Four legs hold the finger guard on the outlet side of a cabinet fan, one toward each corner of the fan housing. That makes 80,000 legs a year.

Give all sizes as radius r from the fan's axis and height z above the housing's rear face, in mm:
- Housing: air opening to r 135, then flat at z 0, with an M5 thread at r 147.5. The corner ends at r 160. The screw's washer is 15 across.
- Centre disc: radius 53, underside at z 19.
- Six rings of 2 mm wire: r 61, 71, 81, 91, 101 and 111, undersides at z 19.
- Three more such rings, centred at (118, 17.3), (123.5, 11.8) and (129, 6.3).

The leg passes under the disc and all nine rings and must be joined to each. It sits in the air stream, so keep it slim. Its load is a quarter of the guard's estimated 0.4 kg, plus the fan's vibration. Cabinet air, indoors.

Each leg links a disc, nine rings and one screw, and should block little air. A hairpin of 4 mm S235 wire does this without a separate eye. Mild steel bends cold and takes resistance welds at every crossing. Plating follows once the guard is welded.

- **Path:** both wires start at r 43, which gives 10 mm of overlap under the disc. They run out at z 17, so their tops meet the rings at z 19. At r 114 they turn down at 45°, along the line of the three outer rings, and run level from about r 131.5, so they lie flat on the housing from its edge at r 135.
- **Bends:** 6 mm radius on the wire's centre line. The upper bend starts at about r 111.5, so the ring at r 111 still rests on straight wire.
- **Eye:** the wires lie 9.4 mm apart between centres, leaving 5.4 mm for the M5 screw. The turn is 13.4 mm wide outside, so the 15 mm washer covers it. It ends at r 154.2, inside the corner.

The part in CadQuery (millimetres):

```python
"""Guard leg. Its turn takes the screw."""

from math import radians, tan
import cadquery as cq

BOLT_R = 147.5
GUARD_H, RING_WIRE, SPOKE_WIRE, KNEE_R, KNEE_BEND, SLOPE = 21, 2, 4, 114, 6, 45
SPOKE_FROM = 43
LEG_TURN = 4.7
SPOKE_Z = GUARD_H - RING_WIRE - SPOKE_WIRE / 2
FOOT_R = KNEE_R + (SPOKE_Z - SPOKE_WIRE / 2) / tan(radians(SLOPE))
way = [(SPOKE_FROM, SPOKE_Z), (KNEE_R, SPOKE_Z), (FOOT_R, SPOKE_WIRE / 2), (BOLT_R, SPOKE_WIRE / 2)]
turn = LEG_TURN

path = cq.Wire.makePolygon([cq.Vector(r, -turn, z) for r, z in way]).fillet(KNEE_BEND)
side = (
    cq.Workplane("YZ", origin=(SPOKE_FROM, -turn, SPOKE_Z))
    .circle(SPOKE_WIRE / 2)
    .sweep(path)
)
end = (
    cq.Workplane("YZ", origin=(BOLT_R, 0, SPOKE_WIRE / 2))
    .moveTo(-turn, 0)
    .circle(SPOKE_WIRE / 2)
    .revolve(180, (0, 0, 0), (0, 1, 0))
)
wire = side.union(end).union(side.mirror("XZ"))

result = wire
```
